- Insulating top of a 0.22 kg, 120 V track spotlight: hangs it in the track and holds three contacts. V-0, indoors.
- Datum: turning axis; z = 0 lies 2 mm below the ledges' upper faces, so 0.2 to 0.5 mm below the track's face.
- Track: 15 mm slot, ledges 1.5 to 1.8 mm thick. On the live (−y) side a lip reaching in to 8 mm from the axis leaves 2.8 mm above the ledge and must stop a reversed lamp.
- Contacts: strips 0.6 × 4.4 mm, backs at y = −3.9, −0.3, 3.9. Their 5.5 mm shoulders rest at z = 3.6, locking lances end at z = 0.9, and blades lie at z = 6, 9.3, 6, pointing to −y, +y and +y.
- Housing below: rim at z = −2.2, x −15.7 to 18.2, y ±15.7, walls 1.3 mm. Windows 8.4 mm wide in both y walls have upper edges at z = −14.
- Collar: slides round plate and housing; its bore at the plate is x −15.9 to 18.4, y ±15.9. Springs push it up with 7 to 11 N until two keys, near (13.2, 10.7) and (−12, −12), meet the plate's underside at z = −2. Its rim would then stand at z = 0.6, so in the track it clamps the ledges against the wings. A hand may pull it down against the housing, or push it up against the plate, with 50 N.
- A 4.5 mm lead sleeve needs anchoring.
- Loads: 9 N hanging, 2 N·m bending.
- 100,000 a year.

One polycarbonate V-0 moulding can insulate, hang the lamp and snap into the housing.

The neck is 14.5 mm across, 0.25 mm a side inside the slot. Wings reach 10.5 mm from the axis and overlap each ledge by up to 3 mm; their leading edges are ramped to ride on. A 1 mm barrier on the +y wing stands 3.2 mm above the ledge, so the lip blocks it.

Openings in the plate let the tool form the wings' undersides without slides. They weaken the plate, so two ribs 1.5 × 3 mm run between the snap tongues.

The tongues are 12 mm long and 1.5 mm thick. Bending them 1.1 mm to pass the housing strains them by 1.5 × 1.5 × 1.1 / 12² = 1.7 %. Under 2 N·m one tongue sees about 67 N, so the 1.2 mm barbs must be tested. A hand's 50 N on the collar, up or down, also pulls head and housing apart, but with only 50 / 2 = 25 N a tongue.

Crush ribs grip each contact, walls part the solder joints, and a bar with an eye takes a cable tie.

The part in CadQuery (millimetres):

```python
"""Contact head."""

import math
import cadquery as cq

BASE = (True, True, False)
DRAFT, SLIGHT = 1, 0.5  # degrees
PLAY = 0.2  # between moulded pieces that slide
CRUSH = 0.04  # by which a crush rib stands into what it grips


def lean(height, angle):
    return height * math.tan(math.radians(angle))


COLLAR_HALF, COLLAR_RIGHT, LEFT_R, RIGHT_R = 17.5, 20, 6, 11
COLLAR_H, COLLAR_WALL = 28.5, 1.4
PLATE_T = 2
HOUSING_WALL = 1.3
ROOT_R = 0.5
COLLAR_RISE = 0.6  # above the plate, so that the springs clamp the track's ledges under the wings
HOUSING_H = COLLAR_H - COLLAR_RISE - PLATE_T
HOUSING_INSET = COLLAR_WALL + PLAY
RIM_INSET = HOUSING_INSET + lean(HOUSING_H, SLIGHT)
TONGUE_W, TONGUE_T, TONGUE_L, BARB, BARB_H = 8, 1.5, 12, 1.2, 2.5  # snap tongues
TONGUE_Y = 14.1
BEAM_X, BEAM_T, BEAM_H = 6, 1.5, 3  # ribs under the plate carry the tongues' load to the neck
ANCHOR_X, ANCHOR_T, ANCHOR_EYE, ANCHOR_Z = 10.3, 2, 3.6, -4.5  # a cable tie binds the leads to this bar
NECK_D, NECK_H, NECK_EDGE, HOLLOW_D = 14.5, 7.5, 0.5, 11
WING_R, WING_W, WING_Z, WING_T, WING_RAMP = 10.5, 10, 2, 2.2, 0.3
BLOCK_W, BLOCK_Z, EARTH_Z, LIVE_Z = 7, 8.9, 9.3, 6  # the blades lie at these two heights
ROOF_Z, GRIP_Z, SLOT_T, FLEX = 1, 3.6, 1, 0.5  # the shanks are gripped between these heights, and flex above them
LIVE_Y, EARTH_Y = 3.9, -0.3  # backs of the shanks
CONTACTS = [(0, LIVE_Y, LIVE_Z), (180, LIVE_Y, LIVE_Z), (180, EARTH_Y, EARTH_Z)]  # live, neutral, earth: turn, back, seat
BARRIER_Y, BARRIER_T, BARRIER_Z = 2.1, 1.3, -11.5  # walls between the solder joints
STRIP_T = 0.6
SHANK_W = 4.4
BLADE_W = 5.5


def adapter_plate(inset):
    return (
        cq.Workplane(origin=((COLLAR_RIGHT - COLLAR_HALF) / 2, 0, -PLATE_T))
        .box(COLLAR_HALF + COLLAR_RIGHT - 2 * inset, 2 * (COLLAR_HALF - inset), PLATE_T, centered=BASE)
        .edges("|Z and >X").fillet(RIGHT_R - inset)
        .edges("|Z and <X").fillet(LEFT_R - inset)
    )


def flared_box(base, width, length, height, angle):
    """Width and length are those of its base, from which it widens upward"""
    x, y, z = base
    growth = 2 * lean(height, angle)
    return (
        cq.Workplane(origin=(x, y, z + height))
        .rect(width + growth, length + growth)
        .extrude(-height, taper=angle)
    )


def under_wings():
    """Openings in the plate, through which the mould forms the wings' undersides"""
    height = PLATE_T + WING_Z + WING_RAMP
    base = cq.Vector(0, 0, -PLATE_T)
    outer_r, inner_r = WING_R + 0.1, NECK_D / 2 - PLAY
    return (
        cq.Workplane(origin=(0, 0, -PLATE_T))
        .rect(WING_W + 0.2, 3 * WING_R)
        .extrude(height, taper=DRAFT)
        .intersect(cq.Solid.makeCone(outer_r, outer_r - lean(height, DRAFT), height, pnt=base))
        .cut(cq.Solid.makeCone(inner_r, inner_r + lean(height, DRAFT), height, pnt=base))
    )


def anchor_eye():
    """Formed from above, through the plate"""
    return flared_box((ANCHOR_X, 0, ANCHOR_Z), ANCHOR_T + 0.1, ANCHOR_EYE, -ANCHOR_Z, DRAFT)


def contact_room(seat):
    """y = 0 on the back wall; the blade points toward -y"""
    room = flared_box((0, -SLOT_T / 2, ROOF_Z), SHANK_W + PLAY, SLOT_T, GRIP_Z - ROOF_Z, SLIGHT)
    crush_ribs = (
        cq.Workplane(origin=(0, STRIP_T - CRUSH - SLOT_T / 2, 0))
        .rarray(SHANK_W - 1, 1, 2, 1)
        .rect(0.8, SLOT_T)
        .extrude(GRIP_Z)
    )
    room = room.cut(crush_ribs)
    for length, z in ((2 * SLOT_T, GRIP_Z), (NECK_D, seat - FLEX)):
        room = room.union(flared_box((0, -length / 2, z), BLADE_W + 2 * PLAY, length, EARTH_Z + 1 - z, SLIGHT))
    return room


under = cq.Workplane(origin=(0, 0, -PLATE_T))
barb_z, tip_z = -PLATE_T - TONGUE_L, -PLATE_T - TONGUE_L - BARB_H
inner, outer, half, top = TONGUE_Y - TONGUE_T, TONGUE_Y + lean(TONGUE_L, SLIGHT), WING_W / 2, WING_Z + WING_T
tongue = (
    cq.Workplane("YZ", origin=(-TONGUE_W, 0, 0))
    .polyline([(inner - 1, 0), (inner - 1, -PLATE_T), (inner, -PLATE_T), (inner + 0.15, tip_z), (outer - 0.3, tip_z),
               (outer + BARB, barb_z - 0.5), (outer + BARB, barb_z), (outer, barb_z), (TONGUE_Y, -PLATE_T), (TONGUE_Y, 0)])
    .close()
    .extrude(2 * TONGUE_W)
    .edges(cq.selectors.NearestToPointSelector((0, inner, -PLATE_T)))
    .fillet(ROOT_R)
    .intersect(under.rect(TONGUE_W, 3 * TONGUE_Y).extrude(tip_z, taper=SLIGHT))
)
wing = (  # its leading edge is ramped to ride onto the ledge
    cq.Workplane("XZ")
    .polyline([(-half, WING_Z), (half - 2, WING_Z), (half, WING_Z + WING_RAMP), (half, top - 0.5), (half - 2.5, top), (-half, top)])
    .close()
    .extrude(WING_R)
    .intersect(cq.Workplane().circle(WING_R).extrude(NECK_H))
)

notches = under.rarray(1, 2 * TONGUE_Y + 4, 1, 2).rect(TONGUE_W, 4).extrude(PLATE_T)  # over the barbs
neck = (
    cq.Workplane(obj=cq.Solid.makeCone(NECK_D / 2, NECK_D / 2 - lean(NECK_H, SLIGHT), NECK_H))
    .faces(">Z").edges()
    .chamfer(NECK_EDGE)
)
head = adapter_plate(RIM_INSET).cut(notches).union(neck).cut(under_wings())
for turn in (0, 180):
    head = head.union(wing.rotate((0, 0, 0), (0, 0, 1), turn))
    head = head.union(tongue.rotate((0, 0, 0), (0, 0, 1), turn))

# polarity barrier
head = head.union(cq.Workplane(origin=(0, WING_R - 2.5, top)).box(half, 3.6, 1, centered=BASE))
# block that guards the earth blade
head = head.union(cq.Workplane(origin=(0, EARTH_Y - 1.7, NECK_H)).box(BLOCK_W, 2.4, BLOCK_Z - NECK_H, centered=BASE))
# it can't be pressed down onto the neutral blade
head = head.union(cq.Workplane(origin=(0, LIVE_Y - 1.5, NECK_H)).box(BLOCK_W, 1.8, EARTH_Z - FLEX - NECK_H, centered=BASE))

head = head.cut(cq.Solid.makeCone(HOLLOW_D / 2 + 0.1, HOLLOW_D / 2, PLATE_T + ROOF_Z, pnt=cq.Vector(0, 0, -PLATE_T)))
coring = (
    cq.Workplane(origin=(0, 0, NECK_H))
    .rarray(NECK_D - 4.6, 1, 2, 1)
    .slot2D(4, 2, 90)
    .extrude(ROOF_Z + PLATE_T - NECK_H, taper=DRAFT)
)
head = head.cut(coring)
for turn, back, seat in CONTACTS:  # room for each blade to flex, and a slot whose two crush ribs press on its shank
    room = contact_room(seat).translate((0, SLOT_T - STRIP_T - back, 0))
    head = head.cut(room.rotate((0, 0, 0), (0, 0, 1), turn))

hollow_r = HOLLOW_D / 2 + 0.1
beams = (  # ribs from tongue to tongue, past the openings
    under.rarray(2 * BEAM_X, 1, 2, 1)
    .rect(BEAM_T, 2 * TONGUE_Y)
    .extrude(-BEAM_H, taper=SLIGHT)
    .cut(cq.Solid.makeCone(hollow_r, hollow_r + lean(BEAM_H, SLIGHT), BEAM_H,
                           pnt=cq.Vector(0, 0, -PLATE_T), dir=cq.Vector(0, 0, -1)))
)
barriers = (
    cq.Workplane(origin=(0, 0, ROOF_Z))
    .rarray(1, 2 * BARRIER_Y, 1, 2)
    .rect(HOLLOW_D + 0.2, BARRIER_T)
    .extrude(BARRIER_Z - ROOF_Z, taper=SLIGHT)
)
anchor = (  # anchor for the leads
    cq.Workplane(origin=(ANCHOR_X, 0, -PLATE_T))
    .rect(ANCHOR_T, ANCHOR_EYE + 2 * ANCHOR_T)
    .extrude(ANCHOR_Z - ANCHOR_T + PLATE_T, taper=SLIGHT)
)
head = head.union(beams).union(barriers).union(anchor).cut(anchor_eye())

rib_inset = RIM_INSET + 1.5 * HOUSING_WALL + 0.1
ribs = (  # ribs that centre it in the housing
    under.pushPoints([(rib_inset - COLLAR_HALF, 0), (COLLAR_RIGHT - rib_inset, 0)])
    .rect(HOUSING_WALL, WING_W)
    .extrude(-2, taper=DRAFT)
)
head = head.union(ribs)

result = head
```
